- Holds four planet gears at both ends and turns a wheel's end cover with them.
- Datum: the cover's flat face, z away from it.
- Planets: 34.5 mm over the teeth, 41 mm wide, four on a 63 mm circle. Each has a loose 1 mm washer at each end and 0.2 mm of play per side; the first washer's seat is at z = 9. They can only be put in from the side.
- Pins: 15 mm, pushed in from the far end and running on 12 mm into the cover. Heads 18 mm across, 2 mm thick.
- Cover threads: four M6 on a 74 mm circle, midway between the pins; screws 65 mm long, 10 mm of them in the cover.
- Sun gear through the middle: 34.5 mm over the teeth from z = 9.5, 19 mm before that.
- Fixed ring gear around it: 92.4 mm inside.
- Next turning part at z = 63.
- 2,400 Nm at peak, 19 kN on each pin; 200 a year.

A pin under 19 kN wants support at both ends, so this is a cage: two cheeks joined by four posts, all one piece of tempered 42CrMo4. The outside is turned to 91 mm, which leaves 0.7 mm to the ring gear.

The pin holes are reamed through both cheeks in one pass, before the windows are cut, so they stay in line. Then a window 40 mm wide is milled from each side. It is 43.4 mm long: planet, two washers and play. The cheeks that remain are 9 and 9.6 mm thick. The windows' feet have a 5.2 mm radius against cracking, small enough to clear the teeth.

The posts stand between the planets, exactly where the four M6 screws pass, so the screws clamp through solid metal. Pin heads are sunk 2 mm and screw heads 7 mm, and nothing stands proud at z = 62. The middle is bored 27 mm in the first cheek and 36 mm beyond, round the sun.

The part in build123d (millimetres):

```python
"""Output carrier."""

import math
from collections import namedtuple
from build123d import *

Turned = namedtuple("Turned", "start outside inside grooves", defaults=((), ()))
Holes = namedtuple("Holes", "at z way d depth pitch thread sink flat", defaults=(0, 0, None, False))
Teeth = namedtuple("Teeth", "module count root tip")


def polar(r, angle):
    return r * math.cos(math.radians(angle)), r * math.sin(math.radians(angle))


def circle_of(count, r, start=0):
    return [polar(r, start + 360 * k / count) for k in range(count)]


CHAMFER = 0.5
TIGHT = 0.03
PINION = Teeth(1.5, 21, 27.75, 34.5)  # suns and planets
PLANET_R = PINION.module * PINION.count
PLANETS2 = 4
PLANET2_W = 41
PIN_D = 15
PIN_HOLE_D = PIN_D - TIGHT
THRUST_T = 1
END_PLAY = 0.2
PLANET2_SIDE = THRUST_T + END_PLAY
CAGE_D = 91
CAGE_SCREW_R = 37
CHEEK_T, CAGE_L, WINDOW_W, WINDOW_CORNER = 9, 62, 40, 5.2
WINDOW_L = PLANET2_W + 2 * PLANET2_SIDE
CAGE = Turned(0, [(CAGE_D, CAGE_L)], [(27, CHEEK_T), (36, CAGE_L)])
CAGE_PIN_HOLES = Holes(circle_of(PLANETS2, PLANET_R), CAGE_L, -1, PIN_HOLE_D, CAGE_L, sink=(18.5, 2))
CAGE_HOLES = Holes(circle_of(PLANETS2, CAGE_SCREW_R, 45), CAGE_L, -1, 6.6, CAGE_L, sink=(11, 7))


def contour(start, steps, inside=False):
    """The (radius, z) corners of a row of steps, with every outer corner chamfered."""
    points, way = [], -1 if inside else 1
    for k, (d, end, *own) in enumerate(steps):
        r, z = d / 2, steps[k - 1][1] if k else start
        size = (own[0] if own else CHAMFER) if d else 0
        deep, long = size if isinstance(size, tuple) else (size, size)
        first = deep and (k == 0 or way * (d - steps[k - 1][0]) > 0)
        last = deep and (k == len(steps) - 1 or way * (d - steps[k + 1][0]) > 0)
        points += [(r - way * deep, z), (r, z + long)] if first else [(r, z)]
        points += [(r, end - long), (r - way * deep, end)] if last else [(r, end)]
    return list(dict.fromkeys((round(r, 6), round(z, 6)) for r, z in points))


def diameter_at(steps, z):
    return next((step[0] for step in steps if z < step[1]), 0)


def groove_mouth(shape, groove):
    """The diameter that a groove is cut into."""
    z, width, d = groove
    return min((diameter_at(steps, z + width / 2) for steps in (shape.outside, shape.inside)), key=lambda mouth: abs(mouth - d))


def half_section(shape):
    inside = shape.inside or [(0, shape.outside[-1][1])]
    with BuildSketch(Plane.XZ) as sketch:
        Polygon(*contour(shape.start, shape.outside), *contour(shape.start, inside, True)[::-1], align=None)
        for z, width, d in shape.grooves:
            mouth = groove_mouth(shape, (z, width, d))
            with Locations(((d + mouth) / 4, z + width / 2)):
                Rectangle(abs(mouth - d) / 2, width, mode=Mode.SUBTRACT)
    return sketch.sketch


def hole_shape(holes):
    """One hole along +z: counterbore, thread, core hole and the drill's point."""
    core = (holes.d - holes.pitch) / 2
    point = 0 if holes.flat else core * math.tan(math.radians(20))
    with BuildPart() as hole:
        Cylinder(core, holes.depth, align=STANDING)
        if point:
            with Locations((0, 0, holes.depth)):
                Cone(core, 0, point, align=STANDING)
        if holes.thread:
            Cylinder(holes.d / 2, holes.thread, align=STANDING)
        if holes.sink:
            Cylinder(holes.sink[0] / 2, holes.sink[1], align=STANDING)
    return hole.part


def drilled(*patterns):
    shapes = [Rot(90 - 90 * holes.way, 0, 0) * hole_shape(holes) for holes in patterns]
    return [Pos(x, y, holes.z) * shape for holes, shape in zip(patterns, shapes) for x, y in holes.at]


STANDING = (Align.CENTER, Align.CENTER, Align.MIN)

post = (CAGE_D + 1 - WINDOW_W) / 2
with BuildPart() as cage:
    Box(CAGE_D + 1, CAGE_D + 1, CAGE_L, align=STANDING)
    with BuildSketch(Plane.XY.offset(CHEEK_T)):
        Circle(CAGE_D)
        with GridLocations(WINDOW_W + post, WINDOW_W + post, 2, 2):
            Rectangle(post, post, mode=Mode.SUBTRACT)
    extrude(amount=WINDOW_L, mode=Mode.SUBTRACT)
    feet = [edge for edge in cage.edges().filter_by(Plane.XY) if WINDOW_W / 2 in (round(abs(edge.center().X), 3), round(abs(edge.center().Y), 3))]
    fillet(feet, WINDOW_CORNER)
    revolve(half_section(CAGE), Axis.Z, mode=Mode.INTERSECT)
    add(drilled(CAGE_PIN_HOLES, CAGE_HOLES), mode=Mode.SUBTRACT)

result = cage.part
```
